Inner wall of a coffee machine: works and mains behind, wet bay in front. Points are x from centreline/height from worktop; "off" is distance from its rear face.

Screws, 4.2 mm: base 0, ±110/12; cover ±95/392; grinder (2 kg) ±49/318, 336, 34.5 off behind; brew unit -62, -44/193, 215, 14 off in front. 3.5 mm: hood -90/47, -27/178; flowmeter 52, 100/49; valves 13/93, 165. 2.9 mm: board, 10 off, -137, -43/63, 303; -137/197; -43/181. 2.2 mm, driven from in front: switches -10, 70/244.25, 253.75.

Passing through: 21x17 duct 0/319.6; 7 mm hoses -10, 13, 36/111; pump's rubber tails, 16x6, 76/119, 183; wires, in grommets for an 18 mm hole in a 3 mm wall, -120/374, -20/70, 92/259, -30/259.

In front: steady the brew deck (4 thick, underside 237, edge 20 off, x 92-138) and stop its carriage at x 92; hold a 12x3 magnet 40/24, 8.7 off, and a 7 mm hose 13/54, 28 off. Hopper needs ±80 above 366. Side panels: ±148.5, their ribs ±145.7. Yearly: 20,000.

So many fixings on one wall, with mains on one side, call for a single moulding in flame-retardant nylon with 30% glass. The plate is 290 x 380 mm and only 3 mm thick. Side flanges 21 mm deep and three cross ribs 9 mm deep give it stiffness, all on the wet side so that the rear stays free for the board.

Every screw gets a boss with a cored pilot hole. The grinder's four are 34.5 mm long, so they are also hollowed from the front to avoid thick lumps. Slides at top and bottom core the edge bosses for the base and cover screws.

The top is cut away 160 mm wide for the hopper. The duct's hole leaves 0.5 mm all round, and the hose holes are 9 mm. Two ledges clasp the deck's edge over 4 mm, and their ends stop the carriage. A boss pockets the magnet, and a fork with a 6.5 mm gap pinches the 7 mm hose.

The model, in FreeCAD:

```python
"""Chassis. Lies flat: x is from the centreline and y is the height from the worktop.
z = 0 is the rear face, and +z points to the rear, away from the brew unit."""

import math

import FreeCAD as App
import Part
from FreeCAD import Vector

WALL, DRAFT, PLAY = 2.5, 0.6, 0.3
PILOT = {2.2: 1.7, 2.9: 2.3, 3.5: 2.8, 4.2: 3.3}  # holes for thread-forming screws
TOP = 403
RAIL_X = 95
CATCH = (12, 3)
BULK, PLATE, CHASSIS_HALF, CHASSIS_Z = 206, 3, 145, (12, 392)
CHASSIS_SCREWS = [(x, BULK) for x in (-110, 0, 110)]
COVER_SCREWS = [(x, BULK) for x in (-RAIL_X, RAIL_X)]
WINDOW_D, WINDOWS = 18, [(-120, 374), (-20, 70), (92, 259), (-30, 259)]
BARB_Z = 49
GRINDER_Y, WELL = 158, 366
GRINDER_Z = 310
EAR_Y, EARS = (10, 13.5), [(x, z) for x in (-49, 49) for z in (8, 26)]
DUCT_W = 16
DUCT_H = 12
DUCT_Z = 9.6
BREW_Y, DECK_Z, DECK_X, DECK_HALF, DECK_T = 271, 241, (-36.5, 138), 45, 4
SHIFT = 60
HOOK = 32
BRACKET_Y, BRACKET_SCREWS = -51, [(x, z) for x in (-62, -44) for z in (-26, -48)]
SWITCH_X = (SHIFT + 3, -3)
SWITCH_Z = DECK_Z + 8
SWITCH_HOLES = [(-7, -4.75), (-7, 4.75)]
TRAY_BACK = 215
MAGNET_Z = 24
TRAY_CATCH = 40
PUMP_X = 76
PUMP_Z = (122, 180)
MOUNT_T = 6
MOUNT_Z, METER_SCREWS = (PUMP_Z[0] - MOUNT_T, PUMP_Z[1]), [(-24, 0), (24, 0)]
VALVES_AT = (13, 111)
VALVES_SCREWS = [(0, -18), (0, 54)]
VALVES_PORTS = (-23, 0, 23)
HOSE_D, VENT_FORK = 7, (234, 54)
BOARD_AT = (-90, 183)
STANDOFF = 10
BOARD_SCREWS = [(-47, -120), (47, -120), (-47, 120), (47, 120), (-47, 14), (47, -2)]
HOOD_SCREWS = [(-90, 47), (-27, 178)]


def span(size, centre=0):
    return centre - size / 2, centre + size / 2


def moved(points, x, y):
    return [(x + a, y + b) for a, b in points]


def pad(x, y, z):
    """Extrudes from z[0] to z[1], narrowing on the way."""
    length = abs(z[1] - z[0])
    way = 1 if z[1] > z[0] else -1
    inset = length * math.tan(math.radians(DRAFT))
    a, b = (x[1] - x[0]) / 2, (y[1] - y[0]) / 2
    solid = Part.makeWedge(-a, 0, -b, inset - b, inset - a, a, length, b, b - inset, a - inset)
    solid.rotate(Vector(0, 0, 0), Vector(1, 0, 0), way * 90)
    solid.translate(Vector(sum(x) / 2, sum(y) / 2, z[0]))
    return solid


def block(x, y, z, r=0):
    solid = Part.makeBox(x[1] - x[0], y[1] - y[0], abs(z[1] - z[0]), Vector(x[0], y[0], min(z)))
    if r:
        upright = [e for e in solid.Edges if abs(e.tangentAt(e.FirstParameter).z) > 0.9]
        solid = solid.makeFillet(r, upright)
    return solid


def post(points, d, z):
    """Extrudes from z[0] to z[1], narrowing on the way."""
    length = abs(z[1] - z[0])
    tip = d / 2 - length * math.tan(math.radians(DRAFT))
    way = Vector(0, 0, 1 if z[1] > z[0] else -1)
    return Part.makeCompound([Part.makeCone(d / 2, tip, length, Vector(x, y, z[0]), way) for x, y in points])


def holes(points, d, z):
    length = abs(z[1] - z[0])
    return Part.makeCompound([Part.makeCylinder(d / 2, length, Vector(x, y, min(z))) for x, y in points])


def pilots(points, screw, z):
    """Cored holes for thread-forming screws, from the mouth at z[0]."""
    return post(points, PILOT[screw] + 0.15, z)


def bosses(points, screw, z, depth, d=None):
    """Bosses from root z[0] to tip z[1], with pilot holes from the tip."""
    way = 1 if z[1] > z[0] else -1
    return post(points, d or 2 * screw + 0.8, z).cut(pilots(points, screw, (z[1], z[1] - way * depth)))


reach = BULK - GRINDER_Y - EAR_Y[1]
ears = moved(EARS, 0, GRINDER_Z)
small = moved(METER_SCREWS, PUMP_X, BARB_Z) + moved(VALVES_SCREWS, *VALVES_AT) + HOOD_SCREWS
switches = [(x - way * a, SWITCH_Z + b) for x, way in zip(SWITCH_X, (1, -1)) for a, b in SWITCH_HOLES]

body = block(span(2 * CHASSIS_HALF), CHASSIS_Z, (0, -PLATE), 2)
body = body.cut(block(span(160), (WELL, TOP), (0, -PLATE), 4))
for side in (-1, 1):
    body = body.fuse(
        pad(span(2.4, side * (CHASSIS_HALF - 2)), (CHASSIS_Z[0] + 2, CHASSIS_Z[1] - 2), (-PLATE, -24))
    )
for z in (90, 178, 358):
    body = body.fuse(pad(span(2 * CHASSIS_HALF - 4), span(2, z), (-PLATE, -12)))
for points, z, way in ((CHASSIS_SCREWS, CHASSIS_Z[0], 1), (COVER_SCREWS, CHASSIS_Z[1], -1)):
    for x, _ in points:
        mouth, axis = Vector(x, z, 0), Vector(0, way, 0)
        body = body.fuse(Part.makeCylinder(4.2, 15, mouth, axis))
        body = body.fuse(Part.makeCone(4.2, 1.5, 2.5, Vector(x, z + way * 15, 0), axis))
        body = body.cut(Part.makeCone(PILOT[4.2] / 2 + 0.1, PILOT[4.2] / 2 - 0.1, 15, mouth, axis))
body = (
    body.fuse(bosses(ears, 4.2, (0, reach), 14, 9.6))
    .cut(post(ears, 5, (-PLATE, reach - 16)))
    .fuse(bosses(moved(BOARD_SCREWS, *BOARD_AT), 2.9, (0, STANDOFF), STANDOFF))
    .fuse(bosses(moved(BRACKET_SCREWS, 0, DECK_Z), 4.2, (-PLATE, BULK - BREW_Y - BRACKET_Y), 11))
    .fuse(post(small, 7.6, (-PLATE, -12.5)))
    .cut(pilots(small, 3.5, (0, -11)))
    .fuse(post(switches, 5.2, (0, 6)))
    .cut(pilots(switches, 2.2, (-PLATE, 4.5)))
)
for z in (DECK_Z - DECK_T - 1.3, DECK_Z + 1.4):  # ledges hold the deck's far end and stop the carriage
    body = body.fuse(
        pad((SHIFT + HOOK - 0.1, DECK_X[1]), span(2.8, z), (-PLATE, BULK - BREW_Y + DECK_HALF - 4))
    )
body = body.cut(block(span(DUCT_W + 6), span(DUCT_H + 6, GRINDER_Z + DUCT_Z), (0, -PLATE), 2))
for z in MOUNT_Z:
    body = body.cut(block(span(16, PUMP_X), (z, z + MOUNT_T), (0, -PLATE)))
body = body.cut(holes([(VALVES_AT[0] + x, VALVES_AT[1]) for x in VALVES_PORTS], HOSE_D + 2, (0, -PLATE)))
body = body.cut(holes(WINDOWS, WINDOW_D, (0, -PLATE)))
catch, face = [(TRAY_CATCH, MAGNET_Z)], BULK - TRAY_BACK + PLAY  # a magnet holds the tray home
body = (
    body.fuse(post(catch, CATCH[0] + 4.5, (-PLATE, face)))
    .cut(holes(catch, CATCH[0] + 0.2, (face, face + CATCH[1])))
    .cut(post(catch, CATCH[0] - 1, (0, face + CATCH[1] + WALL)))
)
prong = BULK - VENT_FORK[0]  # a fork pinches the vent hose over the tray
body = body.fuse(pad(span(16, VALVES_AT[0]), span(3, VENT_FORK[1]), (-PLATE, prong - 6)))
body = body.cut(pad(span(HOSE_D - 0.5, VALVES_AT[0]), span(4, VENT_FORK[1]), (prong - 6, prong + 4)))

result = body.removeSplitter()
Part.show(result)
```
